Inside a suction cup that lifts woven sacks, this part keeps the sack's cloth out of the air outlet. The outlet, 39 mm in bore, opens into a recess 128 x 84 mm and 8 mm deep in the cup's flat ceiling. Four M4 threads surround the recess at 136 x 94 mm, on the same centre. The ceiling is free for at least 10 mm beyond these threads. Air flows at up to 30 kPa below room pressure, and cloth may be sucked flat against the part over the whole recess. Flour and cement dust pass through. 200 cups are built a year.

If cloth covers it, the screen must bear 30 kPa across the recess and still pass air when it is clear. I use seventeen slots, 4 mm wide and 78 mm long, at a pitch of 7 mm. They open about 5,250 mm², over four times the outlet's 1,195 mm².

The slots run the short way, so that the 3 mm bars between them span only 84 mm. Each bar carries 0.21 N/mm. Taken as simply supported, 1.5 mm sheet sees 165 MPa, under the 205 MPa at which 304 yields. Stainless also stands damp dust without a coating that would wear.

The plate is 150 x 108 mm, so it overlaps the recess all round, with 4.5 mm holes for the screws. The laser cuts it flat, and tumbling takes off burrs that would snag cloth.

The model, in CadQuery:

```python
"""Screen. It keeps the sack's cloth out of the air outlet."""

import cadquery as cq

M4_CLEAR = 4.5
SCREEN, SCREEN_SCREWS = (150, 108, 1.5), (136, 94)
PLENUM = (128, 84, 8)


def corners(length, width):
    return [(i * length / 2, j * width / 2) for i in (-1, 1) for j in (-1, 1)]


screen = (
    cq.Workplane("XY")
    .box(*SCREEN, centered=(True, True, False))
    .edges("|Z")
    .fillet(6)
    .faces(">Z")
    .workplane()
    .rarray(7, 1, 17, 1)
    .slot2D(PLENUM[1] - 6, 4, 90)
    .cutThruAll()
    .faces(">Z")
    .workplane()
    .pushPoints(corners(*SCREEN_SCREWS))
    .hole(M4_CLEAR)
)

result = screen
```
